Gas springs hold up the engine hatch of a slope mower. This bracket anchors a spring's lower end under the rim of the hatch opening.

- Datum: the underside of the 1.5 mm steel rim, and the opening's edge.
- The spring's pivot lies 26 mm below the rim. The face that the spring lies against is 8 mm inside the opening.
- The spring's eye is 9.6 mm wide and 15 mm across, on an 8 mm shoulder screw with M6 thread and a nut behind.
- The rim's flat is 41 mm wide there.
- The spring pushes with 60 N, lies nearly flat when shut and swings up as the hatch opens.
- Hands reach past it into the engine bay.
- 600 a year here. The same piece should also serve at the hatch end, another 600, where two M5 bolts 31 mm apart hold it, 15 mm inboard of the spring's face.

An angle does this job: a foot under the rim and a leg hanging down inside the opening. It is laser cut from 3 mm mild steel and folded once. 60 N hardly loads it.

The foot is 32 mm deep. With the leg 8 mm inside the opening, 24 mm of it lies under the rim's 41 mm flat, enough to weld. The leg is 37 mm long and leaves 11 mm below the pivot. Its 6.1 mm hole takes the screw's thread, so the 8 mm shoulder seats on the face and the eye stays free to turn.

To serve the hatch as well, the foot has two 6.4 mm holes, 31 mm apart and 15 from the leg's inner face, for pressed-in M5 nuts. At the rim they stay empty, which costs less than a second part. The piece is 48 mm wide and symmetrical, so it fits left and right. The leg's lower corners are cut off by 14 mm where hands pass.

The model, in build123d:

```python
"""Rim bracket. Its foot lies under z = 0, toward -y; its leg hangs down at y = 0."""

from build123d import *

SKIN = 1.52
SHEET = 1.9
WALL = 3.04
PLATE = 4.76
BEND_R = {SKIN: 2, SHEET: 2, WALL: 3.5, PLATE: 5.5}  # inside radius for each gauge
CLINCH = {5: (6.4, 8.7, 2), 6: (8.7, 11, 4)}  # self-clinching nuts: shank, body, height
STRUT_BOLT_PITCH = 31
BRACKET_W, BRACKET_FOOT, BRACKET_DROP, BRACKET_HOLE = 48, 32, 26, 18


def strip(line, t, plane=Plane.XZ, r=None):
    """Section of a folded sheet: one face follows the line, the metal lies to its left."""
    r = r or BEND_R[t]
    points = [Vector(p) for p in line]
    ways = [(b - a).normalized() for a, b in zip(points, points[1:])]
    left = [Vector(-w.Y, w.X) for w in ways]
    other = [points[0] + left[0] * t, *(p + (m + n) * (t / (1 + m.dot(n))) for p, m, n in zip(points[1:], left, left[1:])), points[-1] + left[-1] * t]
    with BuildSketch(plane) as section:
        Polygon(*points, *other[::-1], align=None)
        for p, q, u, v in zip(points[1:], other[1:], ways, ways[1:]):
            inside, outside = (q, p) if u.cross(v).Z > 0 else (p, q)
            fillet(section.vertices().sort_by_distance(outside)[0], r + t)
            fillet(section.vertices().sort_by_distance(inside)[0], r)
    return section.sketch


with BuildPart() as bracket:
    extrude(strip([(0, -BRACKET_DROP - 11), (0, 0), (-BRACKET_FOOT, 0)], WALL, Plane.YZ), BRACKET_W / 2, both=True)
    chamfer(bracket.edges().filter_by(Axis.Y).group_by(Axis.Z)[0], 14)
    with Locations((0, -BRACKET_HOLE)), GridLocations(STRUT_BOLT_PITCH, 0, 2, 1):
        Hole(CLINCH[5][0] / 2, WALL)
    with Locations(Plane.XZ), Locations((0, -BRACKET_DROP)):
        Hole(6.1 / 2, WALL)

result = bracket.part
```
